- Carries a toy robot's head above its torso and is seen from all sides.
- Datum: neck axis at the top face of the torso's deck; x sideways, y backward.
- Below: the deck, 0.25 mm sheet, with two slots at y ±6.5, each 2.8 mm along x and 0.7 along y.
- Above: the head's floor, whose underside lies at 4.25 mm. Two tabs, 2.5 mm wide and 0.25 thick, point down from it at x ±3.73. They must be folded over by 1.5 mm once they are through.
- The head is joined first and the deck second.
- Load: the robot's weight, up to 1.2 N, when it is lifted by the head.
- Dry indoor use; 20,000 needed yearly.

The order of joining decides which way up the neck goes. It is a drawn tinplate cup with its closed end on top. The head's tabs come through that end and are folded from the open side below, before the deck shuts it.

The cup is 13.4 mm across and 4.25 high, with a 0.25 mm wall. That diameter puts the wall over the deck's slots. The trimming cut leaves two tabs on the rim, 2.5 mm wide, which pass through the deck and fold inward under it, out of sight.

Two slots of 0.5 × 2.8 mm at x ±3.73 take the head's tabs. The outer top edge has a radius of 0.9 mm for the draw. The flat inside it reaches 5.8 mm from the axis and the slots' corners only 4.2, so they stay clear of the bend.

The part in CadQuery (millimetres):

```python
"""Neck."""

from math import degrees
import cadquery as cq

TIN = 0.25
FOLD = 0.15  # inside radius of lips and tabs
SNUG = 0.01  # play under a folded tab
TAB_W, TAB_L = 2.5, 1.5
SLOT_L, SLOT_W = 2.8, 0.5
NECK_D, NECK_H, NECK_EDGE, NECK_TAB_X = 13.4, 4.25, 0.9, 4


def rim_tabs(diameter):
    """Two tabs on the rim of a drawn cup, folded inward under the sheet that it stands on."""
    r, drop, sweep = diameter / 2, TIN + SNUG, degrees(2 * TAB_W / diameter)
    tab = (
        cq.Workplane("XZ")
        .moveTo(r, 0)
        .lineTo(r, FOLD - drop)
        .tangentArcPoint((r - TIN - FOLD, -drop - TIN), relative=False)
        .lineTo(r - TIN - TAB_L, -drop - TIN)
        .lineTo(r - TIN - TAB_L, -drop)
        .lineTo(r - TIN - FOLD, -drop)
        .tangentArcPoint((r - TIN, FOLD - drop), relative=False)
        .lineTo(r - TIN, 0)
        .close()
        .revolve(sweep, (0, 0, 0), (0, 1, 0))
    )
    return [tab.rotate((0, 0, 0), (0, 0, 1), angle - sweep / 2) for angle in (90, 270)]


def neck_form(wall=0.0):
    r, h, edge = NECK_D / 2 - wall, NECK_H - wall, NECK_EDGE - wall
    return (
        cq.Workplane("XZ")
        .lineTo(r, 0)
        .lineTo(r, h - edge)
        .tangentArcPoint((r - edge, h), relative=False)
        .lineTo(0, h)
        .close()
        .revolve(360, (0, 0, 0), (0, 1, 0))
    )


NECK_SLOT_X = NECK_TAB_X - FOLD - TIN / 2

part = neck_form().cut(neck_form(TIN))
for tab in rim_tabs(NECK_D):
    part = part.union(tab)

slots = (
    cq.Workplane("XY", origin=(0, 0, NECK_H))
    .pushPoints([(NECK_SLOT_X, 0), (-NECK_SLOT_X, 0)])
    .rect(SLOT_W, SLOT_L)
    .extrude(1.0, both=True)
)

result = part.cut(slots)
```
